Operators read a 7-inch touch display and press two buttons on top of a driverless truck, and this part frames all three and holds the display. The display's glass is 87 by 154 mm and stands 2.7 mm proud of a case of 104 by 164 mm, which hangs in a cover opening of 108 by 168 mm. With the display's centre as datum and x along its short side, the 16 mm buttons, with 18 mm heads, sit at x = 70, y = ±35. The part lies on the cover's flat top and must hide the opening; the need is 200 a year.

This is a flat bezel, so it is laser-cut from smoked acrylic, which looks like one dark surface with the display. No tool is needed.

The sheet is 3 mm thick. The glass then ends 0.3 mm below the surface, where it is guarded from knocks but still easy to touch and wipe. The window leaves 0.3 mm round the glass, and the case behind it is bonded to the sheet's back by its rim.

The insert measures 160 by 176 mm. It overlaps the cover's opening by 4 mm at the short ends and by at least 16 mm along the long sides, where most of the tape goes.

The window sits 10 mm off the insert's middle to make room for the buttons. Their holes are 16.5 mm, hidden by the 18 mm heads, with about 12 mm of sheet left to the outer edge and 18 mm to the window.

CAD program (build123d, mm):

```python
"""Top insert. The origin is the middle of its back; the display's centre lies at x = -10."""

from functools import cache
from build123d import *

DISPLAY_INSERT = (160, 176)
DISPLAY_GLASS = (87, 154)
GLASS_AT, BUTTONS, BUTTON_HOLE = (-10, 0), [(60, -35), (60, 35)], 16.5  # on the insert; reset and start
INSERT_T = 3
CUT = Mode.SUBTRACT


def holes(d, at):
    with Locations(*at):
        Circle(d / 2, mode=CUT)


def window(at, w, h, r, mode=CUT):
    with Locations(at):
        SlotOverall(w, h, mode=mode) if 2 * r >= h else RectangleRounded(w, h, r, mode=mode)


@cache
def make_top_insert():
    with BuildPart() as insert:
        with BuildSketch():
            RectangleRounded(DISPLAY_INSERT[0], DISPLAY_INSERT[1], 6)
            window(GLASS_AT, DISPLAY_GLASS[0] + 0.6, DISPLAY_GLASS[1] + 0.6, 2)
            holes(BUTTON_HOLE, BUTTONS)
        extrude(amount=INSERT_T)
    return insert.part


result = make_top_insert()
```
